Needed: the outer edge beam of a robot's tipping deck, two a year. It carries the deck's edge and, at its front end, a tower for a hinged intake.

Datum: the beam's front end, the deck face on top, and the inner face of the tower's mounting side.
- Two ribs bolt underneath. Front rib: 6.35 mm back and 6.35 mm in; 19.05 back and 19.05 in. Rear rib: 184.15 back and 6.35 in; 196.85 back and 19.05 in.
- The tower bolts to the outer side: 6.35 and 31.75 mm back at 20.65 mm below the deck face, and 31.75 back at 7.95 below.
- An air cylinder and its tube cross underneath between 60 and 145 mm back. Nothing there may hang lower than 13.7 mm below the deck face.
- When the intake drops on its stop, the middle of the beam sees an estimated 9.5 N m.
- All bolts are No. 8.

One face must lie flat under the deck and another must stand upright for the tower, so the beam is an angle. It is folded from laser-cut 1.6 mm aluminium 5052, 203.2 mm long. The top is 27 mm wide, 25.4 mm of it inward of the leg's inner face, with two rows of square holes on a 12.7 mm grid for the ribs.

At both ends the leg is 27 mm deep. That gives the tower two rows of bolts, and so a firm hold against tilting. In the middle the cylinder needs the room, and the leg is cut back to 13.6 mm.

This waist is the weak place. I leave its leg without holes, and slope the steps at both ends. Its section modulus, with the two holes in the top taken off, is about 76 mm³. The intake's drop then gives 9500 / 76 = 125 MPa, against a yield of 193. With holes in the leg as well, little of that margin would remain. The clearance over the cylinder is small and has to be checked at assembly.

The model, in CadQuery:

```python
"""Spine. The middle of its leg is cut back, for the cylinder and its tube pass under it; that stretch has no holes.

It is drawn upside down: the deck face lies on z = 0 and the leg rises along +z. x = 0 is the beam's middle, 101.6 mm from its front end.
"""

import math
import cadquery as cq

P = 12.7  # hole grid
HOLE = 4.6  # square frame hole
T = 1.6  # sheet
BEND = 1.6  # inside radius
CORNER = 2.0
SPINE_HOLES = 16
SPINE_WAIST = 12.0


def row(count, middle=0.0):
    return [middle + (k - (count - 1) / 2) * P for k in range(count)]


def grid(xs, ys):
    return [(x, y) for x in xs for y in ys]


end, step = SPINE_HOLES * P / 2, 4 * P
half = [(end, T + BEND), (end, T + 2 * P), (step, T + 2 * P), (step - P / 2, T + SPINE_WAIST)]
outline = half + [(-x, z) for x, z in reversed(half)]

web = (
    cq.Workplane("XY")
    .polyline([(-end, BEND), (end, BEND), (end, 2 * P), (-end, 2 * P)])
    .close()
    .extrude(T)
    .edges("|Z and >Y")
    .fillet(CORNER)
    .pushPoints(grid(row(SPINE_HOLES), row(2, P)))
    .rect(HOLE, HOLE)
    .cutBlind(T)
)

flange = (
    cq.Workplane("XZ")
    .polyline(outline)
    .close()
    .extrude(T)
    .edges("|Y and (not <Z)")
    .fillet(CORNER)
    .pushPoints(grid([x for x in row(SPINE_HOLES) if abs(x) > step], row(2, T + P)))
    .rect(HOLE, HOLE)
    .cutBlind(T)
)

# The quarter bend between the two legs, about (y, z) = (BEND, T + BEND)
outer, inner = (BEND + T) * math.sqrt(0.5), BEND * math.sqrt(0.5)
bend = (
    cq.Workplane("YZ")
    .moveTo(-T, T + BEND)
    .threePointArc((BEND - outer, T + BEND - outer), (BEND, 0))
    .lineTo(BEND, T)
    .threePointArc((BEND - inner, T + BEND - inner), (0, T + BEND))
    .close()
    .extrude(end, both=True)
)

result = bend.union(web).union(flange)
```
